- Closes the top of a small hand-operated diaphragm valve, clamps the diaphragm and carries the stem.
- Datum: the top of the diaphragm's rim, in a body pocket 19 wide. The foil is free inside 16.5, and its dome rises 0.43 in the middle. Gas pressure must not lift it much further.
- A button, 9.9 across and 4 high, pushes the foil. Its top goes from 4.38 (open) to 4.0 (shut) and needs guiding.
- On it stands a bronze stem, M8 x 0.5, with a collar 9.7 across and 2 high; its thread starts 2 above the collar. The stem must not screw out.
- A nut with a 14.2 hole presses down 5 above the datum.
- The handle's underside is at 19.9 when the valve is shut. More torque must not reach the seat.
- Thrust: 214 N of gas (10 bar on 16.5) plus 340 N from the seat.
- Dry side, 5 to 40 C. 3,600 a year.

One turned piece does four jobs on one axis: clamp, backing, guide and stop. It is 304 bar, which runs against the bronze stem without galling. It is turned in two holdings and tapped.

- **Flange:** 18.9 across and 5 thick. It centres in the pocket and clamps the foil's rim outside 16.5.
- **Hollow face:** round the button it follows the free dome at most 0.05 above it, so in the open valve gas presses the foil onto metal instead of stretching it.
- **Lower bore:** 10 wide, with 0.1 of play for the button. It ends 6.38 above the datum, where the stem's collar meets it when the valve is open. The stem therefore can't be screwed out.
- **Thread:** M8 x 0.5 from there to the top. About 11.5 is engaged, so 554 N shears it with 4 MPa (554 / (3.14 x 8 x 11.5 / 2)).
- **Barrel:** 14 across, to pass the nut. Its top, at 19.9, stops the handle as the valve shuts and takes any further torque.

The part in FreeCAD (millimetres):

```python
"""Small valve bonnet.

z = 0 is the valve's flow axis; the datum, the top of the diaphragm's rim, lies at z = 14.1.
"""

import math

import FreeCAD as App
import Part
from FreeCAD import Vector

EDGE = 0.3  # broken edge of a turned piece; the flange's rim gets half of it
LEAD_IN = 0.6  # chamfer round the outside of the barrel's top
SLIP = 0.1


class SMALL_VALVE:
    cavity, chamber, ledge = 19, 16.5, 14  # the diaphragm's outside, its free width and the height of its rim
    foil, preload = 0.1, 0.05  # its thickness, how much higher its dome is formed than it sits open
    stem, lead, turns = 8, 0.5, 0.75  # the stem's thread, its turns from open to shut
    bonnet = 34


DOME_ROOM = 0.05  # over the free dome to the bonnet that backs it
BONNET_FLANGE = 5
BUTTON_H = 4
STEM_COLLAR = 2


def stroke(v):
    return v.lead * v.turns


def rim_z(v):
    """The top of the diaphragm's rim."""
    return v.ledge + v.foil


def push_z(v):
    """Where the stem bears on the button in the open valve."""
    return rim_z(v) + stroke(v) + BUTTON_H


def guide(v):
    """The bore in which the button slides."""
    return v.stem + 2


def barrel(v):
    return v.stem + 6


def domed(v, z, start, room=0):
    """The diaphragm's crown over a rim at z, as an arc from the radius start out to the rim."""
    rise = stroke(v) + v.preload + room
    end = v.chamber / 2
    radius = (end**2 + rise**2) / (2 * rise)
    centre = z + rise - radius
    points = [Vector(r, 0, centre + math.sqrt(radius**2 - r**2)) for r in (start, (start + end) / 2, end)]
    return Part.Arc(*points).toShape(), points[0], points[-1]


def bonnet(v, top):
    """Its flange clamps the diaphragm's rim, its hollow face backs the dome, and its lower bore guides the button."""
    z = rim_z(v)
    flange_r = (v.cavity - SLIP) / 2
    barrel_r = barrel(v) / 2
    low = push_z(v) + STEM_COLLAR
    dome, dome_start, dome_end = domed(v, z, guide(v) / 2, DOME_ROOM)
    outline = Part.makePolygon([
        dome_end,
        Vector(flange_r - EDGE / 2, 0, z),
        Vector(flange_r, 0, z + EDGE / 2),
        Vector(flange_r, 0, z + BONNET_FLANGE),
        Vector(barrel_r, 0, z + BONNET_FLANGE),
        Vector(barrel_r, 0, top - LEAD_IN),
        Vector(barrel_r - LEAD_IN, 0, top),
        Vector(v.stem / 2, 0, top),
        Vector(v.stem / 2, 0, low),
        Vector(guide(v) / 2, 0, low),
        dome_start,
    ])
    half_section = Part.Face(Part.Wire([dome] + outline.Edges))
    return half_section.revolve(Vector(0, 0, 0), Vector(0, 0, 1), 360)


v = SMALL_VALVE

result = bonnet(v, v.bonnet)
Part.show(result)
```
